Four of these stand in a row on a 10 mm plate and carry the lid of a lab scanner. Datum: the lid's pivot axis, 55 mm above the plate, and the middle of the hinge.

- Hinge leaf: 50 wide, 6 thick. Its rear face is vertical, 6.5 behind the axis; its lower edge is 25 below the axis. Its two M5 screws sit 15 below the axis, 15 to each side.
- At the outer two places a gas spring pushes with 120 N on a 6 mm shoulder screw with an M5 thread: to the rear, and 11° downward with the lid shut, 62° downward with it open at 60°. The screw's axis lies crosswise, 1 ahead of the pivot and 35 below it; the spring's eye is centred 10 from the hinge's middle, on the left at one end and on the right at the other.
- At 60° the lid's steel tail must land on the block. That edge is then 10.6 below the axis and 13.6 behind it; allow 250 N a block.
- Each passes through an opening in a cover: 53 wide, from 8.5 ahead of the axis to 18 behind.
- The plate can be reached from below.
- 1,000 a year.

The block has three jobs: hold the leaf, anchor the spring and stop the lid. One shape does them at all four places, so there are no left and right versions. It is milled from 6061-T6 and anodised.

A wall 50 mm wide and 10 mm thick stands behind the leaf, with two M5 threads through it. Its top is 44.4 mm above the plate, just where the lid's tail arrives at 60°. That leaves 1.9 mm of metal over the leaf's threads, the thinnest place in the part.

A lug, 10 mm wide and 27 mm high, reaches forward from the wall. Its crosswise M5 thread goes right through, so a spring can sit on either side. The spring's 120 N acts 10 mm off the lug's middle and stresses it by only 6 × 1,200/(22 × 10²) = 3.3 MPa beside that thread. Three M5 threads from below, two under the wall and one under the lug, resist tipping.

The model, in FreeCAD:

```python
"""Hinge block. It stands on the bed plate under the lid's pivot; on the outer two, a gas spring pushes on the lug.
The origin lies on the plate's top, 55 straight below the pivot axis; y points to the rear."""

import FreeCAD as App
import Part
from FreeCAD import Vector
from math import cos, radians, sin

DOWN = Vector(0, 0, -1)
FRONT = Vector(0, -1, 0)
RIGHT = Vector(1, 0, 0)
PITCH = {5: 0.8}  # metric coarse threads


def grid(xs, ys, z=0):
    return [Vector(x, y, z) for x in xs for y in ys]


def about(middle, half):
    return middle - half, middle + half


def slab(xs, ys, zs):
    """A box between the given faces."""
    size = [max(span) - min(span) for span in (xs, ys, zs)]
    return Part.makeBox(*size, Vector(min(xs), min(ys), min(zs)))


def holes(mouths, d, depth, up, kind):
    """Like holes: their mouths, diameter and depth, and the way that their face looks."""
    tools = []
    for mouth in mouths:
        tool = Part.makeCylinder(d / 2, depth, mouth, -up)
        if kind == "blind tap":
            drill = Part.makeCylinder((d - PITCH[d]) / 2, depth + 2 * PITCH[d], mouth, -up)
            tool = tool.fuse(drill)
        tools.append(tool)
    return tools


SEAM = 365
LID_MOST = 60
PIVOT_Y, PIVOT_Z = 533, 420
HINGE_L = 50
KNUCKLE = 6.5
HINGE_HOLE = 15
STIFF_TAIL = 16
BLOCK_T, LUG_W, LUG_Y, LUG_TOP = 10, 10, -7, 27
BLOCK_H = round(PIVOT_Z - SEAM + KNUCKLE * cos(radians(LID_MOST)) - STIFF_TAIL * sin(radians(LID_MOST)), 2)  # the lid's steel tail lands on it
STRUT_FOOT = (PIVOT_Y - 1, 385)
BLOCK_FEET = grid(about(0, 18), (KNUCKLE + BLOCK_T / 2,)) + [Vector(0, -1, 0)]
BLOCK_HOLES = dict(
    leaf=holes(grid(about(0, HINGE_HOLE), (KNUCKLE,), PIVOT_Z - SEAM - HINGE_HOLE), 5, BLOCK_T, FRONT, "tap"),
    feet=holes(BLOCK_FEET, 5, 12, DOWN, "blind tap"),
    strut=holes([Vector(LUG_W / 2, STRUT_FOOT[0] - PIVOT_Y, STRUT_FOOT[1] - SEAM)], 5, LUG_W, RIGHT, "tap"),
)

block = slab(about(0, HINGE_L / 2), (KNUCKLE, KNUCKLE + BLOCK_T), (0, BLOCK_H))
lug = slab(about(0, LUG_W / 2), (LUG_Y, KNUCKLE), (0, LUG_TOP))
block = block.fuse(lug).removeSplitter()
for tools in BLOCK_HOLES.values():
    block = block.cut(tools)

result = block
Part.show(result)
```
